- A ball screw turns at up to 1,200 rpm in a pair of thrust bearings. This part passes the locknut's clamping force to their inner rings.
- Datum: the outer face of the last inner ring. The screw's journal is 8 mm; the inner ring is 12.5 mm across at that face, and the fixed shield round it lies only 0.3 mm back.
- The journal's M8 x 0.75 thread runs from 1 to 7.5 mm beyond the datum. The nut is 4 mm high and 13 mm across flats, and needs a spanner on its flats.
- A fixed bearing cap with an 18 mm bore surrounds the place; its face lies 4 mm beyond the datum. A coupling starts at 8 mm.
- Load: up to 930 N when the motor drives the lift into its lower stop, besides the bearings' preload.
- 60 a year, for clean air.

The thread ends 1 mm short of the bearing, so the nut alone can't clamp it. With a longer thread it could, but it would then sink wholly into the cap's bore, out of a spanner's reach, and its corners, 15 mm across, would turn only 0.3 mm from the standing shield. A plain ring 12 mm across keeps the clamping force on the inner ring alone.

The length is 3.5 mm. That puts the nut between 3.5 and 7.5 mm, wholly on its thread and 0.5 mm short of the coupling. It also brings 3.5 mm of the nut's flats out of the bearing cap, where a spanner can grip them.

The bore is 8.1 mm, so the ring slides over the journal. Its section is π/4 x (12² - 8.1²) = 62 mm², and 930 N press it with only 15 MPa. The nut's clamping force comes on top. Even at 6 Nm that is about 6 / (0.2 x 0.008) = 3,750 N, which makes 4,680 N and 76 MPa in all; 303 yields at about 200 MPa.

It is turned from stainless 303, which cuts easily and needs no coating that could flake into the clean air.

The model, in build123d:

```python
"""Screw spacer."""

from build123d import *

THRUST_BEARING = (8, 22, 7)
SCREW_SPACER_L = 3.5
UP, DOWN = (Align.CENTER, Align.CENTER, Align.MIN), (Align.CENTER, Align.CENTER, Align.MAX)
CUT = Mode.SUBTRACT
CENTRE = [(0, 0)]


def on_z(z, spots=CENTRE, way=1):
    return [Location(Plane((x, y, z), x_dir=(1, 0, 0), z_dir=(0, 0, way))) for x, y in spots]


def holes(places, d, depth):
    with Locations(*places):
        Cylinder(d / 2, depth, align=DOWN, mode=CUT)


bore = THRUST_BEARING[0]
outside = 12
length = SCREW_SPACER_L

with BuildPart() as part:
    Cylinder(outside / 2, length, align=UP)
    holes(on_z(length), bore + 0.1, length)

result = part.part
```
